Under four of a drone's arms hangs a spray stalk of about 0.9 kg that must swing up by hand, 95° inward or 106° outward, stay where it is put, and give way when knocked. The piece wanted here holds its pivot 40 mm below a level mounting face, which has M5 threads 17.5 mm either side of centre along the arm and a 16 mm passage in the middle for a hose and a lead. The stalk's head is a flat-sided knuckle 30 mm wide and 34 mm across, reaching 16 mm above the pivot, and takes an M6 screw with disc springs, 18 mm across, from each side; 400 are needed a year, for use in chemical spray.

Staying put yet yielding to a knock means friction, so the pivot is a clevis whose cheeks the springs press onto the knuckle. I mill it from a 50 mm square block of 6061: outline and pivot holes from the side, then the slot, then the holes in its base. It is then anodised against the spray.

The slot is 30.06 mm wide, so the cheeks need to flex only a few hundredths to grip. They are 10 mm thick and rounded about the pivot at 25 mm radius, which seats the 18 mm springs with room to spare.

As it swings, the knuckle's upper corner sweeps a radius of √(16² + 17²) = 23.3 mm. The slot's floor lies 28 mm above the pivot, which leaves a 12 mm base and space for M5 button heads under it, 2.75 mm high and 9.5 mm across. With the stalk 106° out, its upper side passes their outer edge by 25.25 cos 16° − 22.25 sin 16° − 17 = 1.1 mm. Cap heads won't do: at 5 mm high they would stop the stalk at about 104°. The 16 mm passage runs straight through the base.

The part in OpenSCAD (millimetres):

```openscad
// Stalk clevis. The origin is the middle of the pivot, x runs along the arm, and the mounting face is at z = 40.
//
// SHELL_H and STALK_Z place that face and the pivot from the arm's axis.

$fn = 96;

SHELL_H = 43;
STALK_Z = -83;
CLEVIS_W = 50;
CLEVIS_BASE = 12;
CLEVIS_WAY = 16;
CLEVIS_SCREW_X = 17.5;
KNUCKLE_W = 30;

half = CLEVIS_W / 2;
top = -SHELL_H - STALK_Z;
slot = KNUCKLE_W + 2 * 0.03;
eps = 0.01;

module body() {
    rotate([90, 0, 0])
        linear_extrude(CLEVIS_W, center = true)
            hull() {
                circle(d = CLEVIS_W);
                translate([-half, 0]) square([CLEVIS_W, top]);
            }
}

module bore(d, x = 0) {
    translate([x, 0, 0]) cylinder(d = d, h = top + eps);
}

difference() {
    body();
    translate([-half - eps, -slot / 2, -half - eps])
        cube([CLEVIS_W + 2 * eps, slot, half + eps + top - CLEVIS_BASE]);
    bore(CLEVIS_WAY);
    for (x = [-CLEVIS_SCREW_X, CLEVIS_SCREW_X]) bore(5.5, x);
    rotate([90, 0, 0]) cylinder(d = 6.2, h = CLEVIS_W + 2 * eps, center = true);
}
```
